Inside a robot's forearm, a belt pulley at the elbow must turn a gear unit near the wrist. Two further shafts run through the middle of this one. Distances are forward from the rear face of the shaft's bearing.

- Bearing: 45 × 75 × 16 mm, from 0 to 16 mm.
- Steel pulley: 45 mm bore, shrunk on, from 0 to 24 mm behind the datum. Its keyway is 8 mm wide and 2.3 mm deep.
- Gear unit: splined hub with teeth from 733 to 763 mm, and a 36 mm bore beyond. Module 1, 42 teeth, 25° flanks, 41 mm over its teeth. It also supports the front end.
- The wrist is pushed on with this hub, blind, and comes off for service.
- A 30 mm shaft turns inside at its own speed.
- 26 N·m peak, 3,000 rpm.
- Dry, enclosed. 400 a year.

A tube suits: 45 mm outside for bearing and pulley, and 36 mm inside, which leaves 3 mm round the inner shaft. I turn the ends of a 42CrMo4 tube, 785 mm long, hob the spline and grind the outside.

Whirling is the first worry. Over 740 mm between supports this tube whirls at about 12,800 rpm, four times its speed.

The front spline is 26 mm long. Behind it a 39.3 mm neck lets the hob run out. That is the weakest section, with a 1.65 mm wall, yet 26 N·m gives only 7 MPa of shear. The end tapers over 3 mm, so it finds the hub unseen.

The wall also decides the key. A standard key for 45 mm sinks 5.5 mm, deeper than the 4.5 mm wall. A low key, 8 × 5 mm, sinks 3 mm. A circlip groove ahead of the bearing locates the shaft along the arm.

CAD program (build123d, mm):

```python
"""A4 drive shaft, along z. The rear face of its bearing lies at z = 116, and forward is toward -z."""

import math
from collections import namedtuple
from build123d import *

FOREARM = 1000
TIGHT = 0.012
KEYS = {15: (5, 5, 3, 2.3), 17: (5, 5, 3, 2.3), 19: (6, 6, 3.5, 2.8), 28: (8, 7, 4, 3.3), 30: (8, 5, 3, 2.3), 45: (8, 5, 3, 2.3)}
KEY_LENGTH = {15: 14, 17: 14, 28: 28, 30: 14, 45: 20}
BEARINGS = {"6702": (15, 21, 4), "6203": (17, 40, 12), "6303": (17, 47, 14), "6802": (15, 24, 5), "6006": (30, 55, 13), "6009": (45, 75, 16),
            "6909": (45, 68, 12), "6914": (70, 100, 16), "22207": (35, 72, 28)}
CIRCLIPS = {15: (14.3, 1, 1.8), 17: (16.2, 1, 1.9), 30: (28.6, 1.5, 3), 45: (42.5, 1.75, 4), 47: (49.5, 1.75, 3.8), 55: (58, 2, 4.4), 68: (71, 2.5, 5.3), 72: (75, 2.5, 5.6)}
CLIP_PLAY = 0.1
SHIM = 0.5
SPLINE_ANGLE, SPLINE_PLAY, SPLINE_LONG, SPLINE_NECK = 25, 0.04, 26, 12
Reducer = namedtuple("Reducer", "output core nose flange flange_from flange_to body length case_ring output_ring hub")
REDUCERS = {
    "A1": Reducer(364, 344, 400, 470, 60, 100, 400, 135, (440, 24, 12), (316, 18, 12), 104),
    "A2": Reducer(336, 330, 400, 490, 35, 85, 380, 130, (440, 24, 12), (296, 24, 16), 56),
    "A3": Reducer(250, 236, 284, 350, 40, 70, 284, 120, (320, 16, 12), (200, 18, 12), 56),
    "A4": Reducer(160, 150, 184, 224, 37, 55, 180, 74, (204, 20, 8), (128, 12, 8), 64),
    "A5": Reducer(156, 124, 220, 220, 4, 20, 164, 66, (198, 12, 8), (136, 20, 10), 36),
    "A6": Reducer(120, 108, 144, 184, 8, 29, 144, 66, (166, 16, 6), (72, 8, 10), 36),
}
BULKHEAD = (96, 116)
OUTER_SHAFT, MIDDLE_SHAFT, CORE_D, CORE_LONG = (45, 36), (30, 21), 15, 997
CORE_RELIEF, CORE_SPLINE = 14.9, 16
A4_FACE = 319
CROSS_X = {"A5": 265, "A6": 185}
MITRE_BACK = 45
CORE_BEARING_X = 199
NOSE_BEARING_X = 272
TUBE_BEARING_X = 312
MIDDLE_BEARING_X = 760
ADD = Mode.ADD
CUT = Mode.SUBTRACT
WAYS = {"+x": (1, 0, 0), "-x": (-1, 0, 0), "+y": (0, 1, 0), "-y": (0, -1, 0), "+z": (0, 0, 1), "-z": (0, 0, -1)}
Pad = namedtuple("Pad", "name floor size rise corner", defaults=(10,))


def facing(way, x=0, y=0, z=0, turn=0):
    """The plane through a point that looks one way, turned about that way."""
    across = Vector(0, 1, 0) if way[1] == "x" else Vector(1, 0, 0)
    return Plane((x, y, z), across.rotate(Axis((0, 0, 0), WAYS[way]), turn), WAYS[way])


def polar(r, angle):
    return r * math.cos(math.radians(angle)), r * math.sin(math.radians(angle))


def seat_of(size):
    """The H7 bore of a bearing's outer ring."""
    return BEARINGS[size][1]


def width_of(size):
    return BEARINGS[size][2]


def outline(points):
    """A closed outline; a third number rounds that corner."""
    with BuildSketch() as sketch:
        Polygon(*[p[:2] for p in points], align=None)
        for p in points:
            if len(p) > 2:
                fillet(sketch.vertices().sort_by_distance((p[0], p[1], 0))[0], p[2])
    return sketch.sketch


def prism(sketch, on, depth, mode=ADD):
    extrude(on * sketch, depth, dir=on.z_dir, mode=mode)


def turned(profile, on=Plane.XY, mode=ADD, arc=360):
    """Revolves (radius, height) corners about a plane's normal."""
    revolve(Plane(on.origin, on.x_dir, -on.y_dir) * outline(profile), Axis(on.origin, on.z_dir), arc, mode=mode)


def sleeve(inside, outside, low, high, edge=0):
    """The profile of a plain ring, with its outer edges broken."""
    r, R = inside / 2, outside / 2
    return [(r, low), (R - edge, low), (R, low + edge), (R, high - edge), (R - edge, high), (r, high)] if edge else [(r, low), (R, low), (R, high), (r, high)]


def key_seat(d, z):
    """The pocket of a key in a shaft along z."""
    return Pad("key seat", Plane((d / 2 - KEYS[d][2], 0, z), (0, 0, 1), (1, 0, 0)), (KEY_LENGTH[d], KEYS[d][0]), KEYS[d][2] + 1, KEYS[d][0] / 2)


def cut_key_seats(seats):
    for seat in seats:
        prism(slot(*seat.size), seat.floor, seat.rise, CUT)


def slot(length, wide):
    with BuildSketch() as sketch:
        SlotOverall(length, wide)
    return sketch.sketch


def clip_span(d, face, side):
    """The groove of a circlip that lies on a face: above it (side 1) or below (-1)."""
    return sorted((face - side * CLIP_PLAY, face + side * CIRCLIPS[d][1]))


def clip_groove(d, face, side, at=(0, 0)):
    groove = CIRCLIPS[d][0]
    turned(sleeve(*((groove, d + 2) if groove < d else (d - 2, groove)), *clip_span(d, face, side)), facing("+z", *at), CUT)


def involute_outline(teeth, module, pressure, thinner, root_r, tip_r):
    """Involute teeth, one of them on +x."""
    pitch_r = module * teeth / 2
    base_r = pitch_r * math.cos(math.radians(pressure))

    def half(r):
        involute = lambda a: math.tan(a) - a
        return math.degrees((math.pi * module / 2 - thinner) / (2 * pitch_r) + involute(math.radians(pressure)) - involute(math.acos(min(base_r / r, 1))))
    radii = [max(base_r, root_r) + (tip_r - max(base_r, root_r)) * k / 4 for k in range(5)]
    with BuildSketch() as wheel:
        with BuildLine():
            for k in range(teeth):
                mid, step = 360 * k / teeth, 360 / teeth
                for side in (-1, 1):
                    flank = [polar(r, mid + side * half(r)) for r in radii]
                    Spline(*flank) if module > 1 else ThreePointArc(*flank[::2])
                    if base_r > root_r:
                        Line(polar(root_r, mid + side * half(root_r)), polar(base_r, mid + side * half(base_r)))
                ThreePointArc(polar(tip_r, mid - half(tip_r)), polar(tip_r, mid), polar(tip_r, mid + half(tip_r)))
                ThreePointArc(polar(root_r, mid + half(root_r)), polar(root_r, mid + step / 2), polar(root_r, mid + step - half(root_r)))
        make_face()
    return wheel.sketch


def spline_teeth(d):
    return d - 3


def spline_tip(d):
    return spline_teeth(d) + 2


def spline_root(d):
    return spline_teeth(d) - 2.5


A1, A2, A3, A4, A5, A6 = REDUCERS.values()
Shaft = namedtuple("Shaft", "profile keys clips spline", defaults=((), (), None))


def spline_spans(d, end, inward):
    """Where the teeth of a spline lie, and the neck behind them."""
    stops = [end + inward * along for along in (0, SPLINE_LONG, SPLINE_LONG + SPLINE_NECK)]
    return sorted(stops[:2]), sorted(stops[1:])


def neck_of(d):
    return spline_root(d) - 0.2


def shaft_end(d, end, inward, splined=False):
    """The corners of one end, from its face on; a spline's end is tapered, so that it finds its hub."""
    r, tip = (d + TIGHT) / 2, spline_tip(d) / 2
    if not splined:
        return [(r - 0.5, end), (r, end + inward * 0.5)]
    shoulder = end + inward * (SPLINE_LONG + SPLINE_NECK)
    return [(neck_of(d) / 2, end), (tip, end + inward * 3), (tip, shoulder), (r, shoulder + inward * 2)]


def shaft_profile(d, inside, low, high, splined):
    return [(inside / 2, low), *shaft_end(d, low, 1, splined == low), *shaft_end(d, high, -1, splined == high)[::-1], (inside / 2, high)]


MITRE_X = {axis: x + MITRE_BACK - FOREARM for axis, x in CROSS_X.items()}
A4_HUB = (BULKHEAD[1], 140)
COUPLING = (177, 243)
OUTER_FRONT, TUBE_FRONT, CORE_FRONT = A4_FACE + A4.length - SPLINE_LONG - SPLINE_NECK - FOREARM, NOSE_BEARING_X - 1.5 - FOREARM, CORE_BEARING_X - FOREARM
TUBE_REAR, CORE_REAR, NOSE_FLOOR = COUPLING[0] - 3, CORE_FRONT + CORE_LONG, NOSE_BEARING_X + width_of("6802") - FOREARM
CORE_HEAD, CORE_MIDDLE = NOSE_FLOOR + 5, (MIDDLE_BEARING_X - FOREARM - 1, MIDDLE_BEARING_X - FOREARM + width_of("6702") + 1)
CORE_PROFILE = [(0, CORE_FRONT), *shaft_end(CORE_D, CORE_FRONT, 1), ((CORE_D + TIGHT) / 2, CORE_HEAD), (CORE_RELIEF / 2, CORE_HEAD + 1), (CORE_RELIEF / 2, CORE_MIDDLE[0] - 1),
                *(((CORE_D + TIGHT / 2) / 2, x) for x in CORE_MIDDLE), (CORE_RELIEF / 2, CORE_MIDDLE[1] + 1), (CORE_RELIEF / 2, CORE_REAR - 3), (neck_of(CORE_SPLINE) / 2, CORE_REAR), (0, CORE_REAR)]
TUBE_NOSE = [(MIDDLE_SHAFT[1] / 2, NOSE_FLOOR), (seat_of("6802") / 2, NOSE_FLOOR), (seat_of("6802") / 2, TUBE_FRONT + 1), (seat_of("6802") / 2 + 0.6, TUBE_FRONT)]
DRIVE_SHAFTS = {
    "A4": Shaft(shaft_profile(*OUTER_SHAFT, OUTER_FRONT, A4_HUB[1], OUTER_FRONT), (key_seat(45, sum(A4_HUB) / 2 + 0.5),), ((45, BULKHEAD[1] - width_of("6009"), -1),), (45, OUTER_FRONT, 1)),
    "A5": Shaft([*TUBE_NOSE, *shaft_profile(*MIDDLE_SHAFT, TUBE_FRONT, TUBE_REAR, TUBE_REAR)[1:]], (key_seat(30, MITRE_X["A5"] - 10),),
                ((30, TUBE_BEARING_X - FOREARM, -1), (30, TUBE_BEARING_X + width_of("6006") - FOREARM, 1)), (30, TUBE_REAR, -1)),
    "A6": Shaft(CORE_PROFILE, (key_seat(CORE_D, MITRE_X["A6"] - 10),),
                ((CORE_D, CORE_FRONT + width_of("6802"), 1), (CORE_D, MITRE_X["A6"] + SHIM, 1), (CORE_D, NOSE_BEARING_X - FOREARM, -1)), (CORE_SPLINE, CORE_REAR, -1)),
}
axis = "A4"
shaft = DRIVE_SHAFTS[axis]

with BuildPart() as part:
    turned(shaft.profile)
    cut_key_seats(shaft.keys)
    for clip in shaft.clips:
        clip_groove(*clip)
    if shaft.spline:
        d, (teeth, neck) = shaft.spline[0], spline_spans(*shaft.spline)
        turned(sleeve(neck_of(d), d + 2, *neck), mode=CUT)
        with BuildSketch(mode=Mode.PRIVATE) as gaps:
            Circle(d / 2 + 1)
            add(involute_outline(spline_teeth(d), 1, SPLINE_ANGLE, SPLINE_PLAY, spline_root(d) / 2, spline_tip(d) / 2 + 0.1), mode=CUT)
        prism(gaps.sketch, Plane.XY.offset(teeth[0]), SPLINE_LONG, CUT)

result = part.part
```
